The flange of a glass culture vessel is clamped between a steel stand and a steel lid, and a soft part has to keep metal off the glass on both faces and round the rim. All diameters being about the vessel's axis, the flange measures 154 mm and is 8 mm thick, over a 138 mm body with a 3.5 mm radius in the corner; the stand's flat ring below has a 145 mm bore, and legs and studs begin at 160 mm. The lid's flat underside has a groove 2.2 mm deep, from 137 to 148.2 mm, whose 4 mm O-ring must seal directly on the glass with 15 to 25% squeeze; six nuts pull 420 N each, the part is fitted by hand and autoclaved at 121 °C, and 300 are needed a year.

A single ring of C section wraps the flange below, outside and above, so nothing can be left out or slip when the vessel is put together. It is pressed in silicone, which stays soft through repeated steam at 121 °C.

The upper lip sets the seal. At 1 mm thick it stops the lid with 1 + 2.2 = 3.2 mm left for the 4 mm O-ring, a squeeze of 20%. A 2 mm lip would leave 4.2 mm, and the O-ring would not touch the glass. The lip begins at 149 mm, just outside the groove.

The lower lip is 2 mm thick and begins at 145 mm, where the radius under the flange ends, so it bears on flat glass only. The nuts load it with at most 2,520 / 2,110 = 1.2 MPa.

The rim is 2.5 mm thick, which makes 159 mm outside and clears the legs. To go over the flange the upper lip stretches from 149 to 154 mm, or 3.4%, easy by hand. The same stretch frees it from the mould's core.

The model, in CadQuery:

```python
"""Cushion. Stretched over the glass flange: steel meets the glass on neither side."""

import cadquery as cq

PLATE_Z = 268
PLATE_RIM = 6
GLASS_TOP = 261
GLASS_FLANGE = 154
RING_Z, RING_T, CUSHION_T = 245, 6, 2

lip, top = GLASS_TOP - RING_Z - RING_T, PLATE_Z - PLATE_RIM - RING_Z - RING_T
outer = GLASS_FLANGE + 5

cushion = (
    cq.Workplane("XZ")
    .polyline([
        (outer / 2, 0),
        (outer / 2, top),
        (149 / 2, top),
        (149 / 2, lip),
        (GLASS_FLANGE / 2, lip),
        (GLASS_FLANGE / 2, CUSHION_T),
        (145 / 2, CUSHION_T),
        (145 / 2, 0),
    ])
    .close()
    .revolve(360, (0, 0, 0), (0, 1, 0))
)

result = cushion
```
